Please design the sideways slider for a mast guide. It sits in the end of a steel roller stub and rubs on the steel web of a rail. Datum is the stub's end face; the web is nominally 5.5 mm away. Side play must be set to 0.5 mm at assembly, with the slider able to move 2 mm in or 4 mm out from its nominal place. The stub is 20 mm in diameter and has an M10 thread right through, open at the back. Once the mast is together, only the back can be reached, and a separate M10 set screw follows the slider in to lock it. The roller has a 20 mm bore and should come off without removing the slider. Load 0.6 kN, sliding at 58 mm/s, lightly greased, indoors. Eight per truck, 2,400 a year.

Play that is set from behind calls for a screw with a rubbing head. The pad is turned from phosphor bronze, which runs on steel with little grease and wears before the rail does.

The head is 18 mm across and 3 thick. It is smaller than the stub, so the roller slides off over it. With its 0.5 mm chamfer the rubbing face is 17 mm wide, and 0.6 kN presses it with 2.6 MPa.

Nominally the head's underside stands 2 mm out of the stub: 2 + 3 leaves the 0.5 mm of play. The M10 stem is 20 long, so even 4 mm further out 14 mm of it stays in the thread. A relief under the head lets the pad screw right home for the 2 mm inward.

A milled slot, 2 wide and 2.5 deep, in the far end of the stem takes a screwdriver through the back.

CAD program (build123d, mm):

```python
"""Thrust pad. Z = 0 is the underside of its head, nominally 2 mm out from the stub's end face; +Z points to the web."""

from functools import cache
from build123d import *

LEAD_IN = 0.5
PAD_D = 18
PAD_T = 3
PAD_M = 10
PAD_STEM = 20
CUT = Mode.SUBTRACT


def outline(points, plane=Plane.XY):
    """A polygon; a third number rounds that corner."""
    area = sum(a[0] * b[1] - a[1] * b[0] for a, b in zip(points, points[1:] + points[:1]))
    points = points if area > 0 else points[::-1]
    with BuildSketch(plane) as sketch:
        Polygon(*[p[:2] for p in points], align=None)
        for x, y, r in [p for p in points if len(p) > 2 and p[2]]:
            fillet(sketch.vertices().sort_by_distance((x, y, 0))[0], r)
    return sketch.sketch


def section(profile):
    """The half section of a turned piece, from (diameter, z) points."""
    return outline([(d / 2, *rest) for d, *rest in profile], Plane.XZ)


def block(xs, ys, zs, mode=Mode.ADD):
    with Locations((sum(xs) / 2, sum(ys) / 2, sum(zs) / 2)):
        Box(abs(xs[1] - xs[0]), abs(ys[1] - ys[0]), abs(zs[1] - zs[0]), mode=mode)


PAD_NECK, PAD_SLOT = (8, 3), (2, 2.5)  # thread relief: diameter, length; driver slot: width, depth


@cache
def make_thrust_pad():
    (neck, relief), (wide, deep) = PAD_NECK, PAD_SLOT
    with BuildPart() as p:
        revolve(section([(0, -PAD_STEM), (neck, -PAD_STEM), (PAD_M, 1 - PAD_STEM), (PAD_M, -relief), (neck, -relief), (neck, 0), (PAD_D, 0), (PAD_D, PAD_T - LEAD_IN),
                         (PAD_D - 2 * LEAD_IN, PAD_T), (0, PAD_T)]), Axis.Z)
        block((-PAD_M, PAD_M), (-wide / 2, wide / 2), (-PAD_STEM, deep - PAD_STEM), CUT)
    return p.part


result = make_thrust_pad()
```
